The bar on which a 1,500 kg truck's two forks hang. 200 a year.

- Fork hooks to ISO 2328 class 2A: they grip a 16 mm thick lip from behind, 13 mm deep.
- Heights are measured down from this bar's top edge, widths from the centreline.
- A back bar, 97 high and 20 thick, is welded behind it, starting 13 mm down. Two uprights carry the back bar at ±283 mm.
- End blocks, with their outer faces at ±500 mm, are welded behind it too.
- Forks are set by hand at ±130, ±190 or ±250 mm. A 12 mm sprung pin drops from each hook to lock it.
- Two end stops are bolted to the front with M12 screws at ±325 mm, 50 and 86 mm down.
- Each hook pulls forward with 12.2 kN and bears down with 7.4 kN.

The hooks fix the thickness at 16 mm, so I start from 16 mm flat bar in S355, sawn to 1,000 mm to reach both end blocks. A height of 120 leaves room for the stops' screws below the hooks. Edges are rounded to 2 mm so that the forks slide.

With the forks at ±130 the pull acts 153 mm from an upright: 1.87 kN m. Alone, this bar has a modulus of 5,120 mm³ and would see 365 MPa, over its yield. Welded to the back bar the pair is 36 mm thick and sees about 87 from the pull and 20 from the weight, so that weld is structural. It must run along both the top and the bottom edge of the back bar, or the hooks' pull peels the two apart. The hooks pass only 1 mm above the back bar, which leaves no room for a fillet on top. I'm therefore asking the back bar's designer for a 6 mm bevel at 45° along its whole top edge, on the side toward this bar. The top seam fills that bevel and is ground flush, so this bar's rear face stays plain.

Six notches, 14 mm wide, take the locking pins. They are 13 mm deep, down to the back bar's top, and open to front and rear. The pin therefore stops sideways travel but takes none of the hook's pull. Four M12 threads go through for the end stops.

CAD program (CadQuery, mm):

```python
"""Upper fork bar.

The solid stands on z = 0, with its top edge at z = 120. FORK_TOP, BAR_LOW, BAR_TOP and the second number of FORK_STOP_AT are heights above the truck's floor.
"""

import cadquery as cq

SIDES = (-1, 1)
FORK_TOP = 670
FORK_T = 40
FORK_Y = 190
LATCH_NOTCH_W = 14
BAR_LOW = FORK_TOP - FORK_T + 76
BAR_SPAN = 407
LIP_T = 16
LIP_H = 13
BAR_TOP = BAR_LOW + BAR_SPAN
UPPER_BAR = (1000, 120)
LIP_R = 2
FORK_STATIONS = [s * y for s in SIDES for y in (130, FORK_Y, 250)]
FORK_STOP_AT = (325, 1045)
FORK_STOP_SCREWS = [(0, -18), (0, 18)]


def moved(places, x=0, y=0):
    return [(x + a, y + b) for a, b in places]


def bar(length, height, thickness, edge):
    """Flat bar along y, standing on z = 0 with its front face on x = 0."""
    return (
        cq.Workplane("XY")
        .box(thickness, length, height, centered=(False, True, False))
        .edges("|Y")
        .fillet(edge)
    )


result = (
    bar(*UPPER_BAR, LIP_T, LIP_R)
    .copyWorkplane(cq.Workplane("XY", origin=(0, 0, UPPER_BAR[1])))
    .pushPoints([(LIP_T / 2, y) for y in FORK_STATIONS])
    .rect(LIP_T, LATCH_NOTCH_W)
    .cutBlind(-LIP_H)
    .copyWorkplane(cq.Workplane("YZ"))
    .pushPoints([(s * y, z + UPPER_BAR[1] - BAR_TOP) for s in SIDES for y, z in moved(FORK_STOP_SCREWS, *FORK_STOP_AT)])
    .circle(12 / 2)
    .cutBlind(LIP_T)
)
```
